Twelve magnets of a small underwater motor, north and south in turn, need a ring behind them that closes their field and holds them against spinning off. Starting from the rotor plate's ledge, which is 28 mm across, the ring goes over a 25.25 mm spigot; the magnets, 5 mm wide, 15 mm long and curved to 25.25 mm at the back, stand from 6.15 to 21.15 mm, with about 0.85 T at their faces; a fixed skirt begins at 23 mm; and the propeller's cup, 28.35 mm inside, goes over everything. It turns in sea water at up to about 7,900 rpm, and the line needs 20,000 a year.

Only a magnetic material closes the field, so this is mild steel, turned and parted from tube in one chucking. Steel rusts in the sea, so it is zinc plated and then dipped in epoxy.

The wall is 1.3 mm. A magnet sends 5 × 15 mm × 0.85 T = 64 µWb into the ring, and half goes each way: 32 µWb through 1.3 × 15 mm is 1.6 T, close to what mild steel carries well. A 1 mm wall would see 2.1 T and saturate.

The bore is 25.4 mm, which leaves 0.075 mm a side over spigot and magnets for coating and glue. The outside is 28 mm, with 0.17 mm a side to the propeller's cup for the coats. A length of 22.15 mm covers the magnets and 1 mm beyond, and stays clear of the skirt. A 0.3 mm chamfer in the bore leads the ring onto the spigot.

The part in build123d (millimetres):

```python
"""Flux ring."""

from build123d import *

BUSH_FLANGE_T = 0.75
FLANGE_T = 4.5
FLANGE_FACE = 16.5
SHOULDER_L = 2.8
TUBE_OVER = 2.15
EDGE = 0.3  # lead-in chamfer of turned pieces
LAMINATIONS = 43
LAMINATION_T = 0.35
STACK_L = LAMINATIONS * LAMINATION_T
STACK_FRONT = FLANGE_FACE - FLANGE_T - SHOULDER_L
STACK_REAR = STACK_FRONT - STACK_L
TUBE_END = STACK_REAR - TUBE_OVER
MAGNET_L = 15
BELL_D, BELL_BORE, BELL_OVER = 28, 25.4, 1
END_PLAY = 0.15
WASHER_T = 0.5
PLATE_T = 3.4
PLATE_RIM = 0.8
PLATE_FACE = TUBE_END - BUSH_FLANGE_T - END_PLAY - WASHER_T
PLATE_BACK = PLATE_FACE - PLATE_T
COMB_FLOOR = STACK_REAR - PLATE_BACK
FLUX_RING_L = COMB_FLOOR + MAGNET_L + BELL_OVER - PLATE_RIM
ON_BASE = (Align.CENTER, Align.CENTER, Align.MIN)

with BuildPart() as ring:
    Cylinder(BELL_D / 2, FLUX_RING_L, align=ON_BASE)
    Hole(BELL_BORE / 2)
    chamfer(ring.edges().filter_by(GeomType.CIRCLE).group_by(Axis.Z)[0].sort_by(SortBy.RADIUS)[0], EDGE)

result = ring.part
```
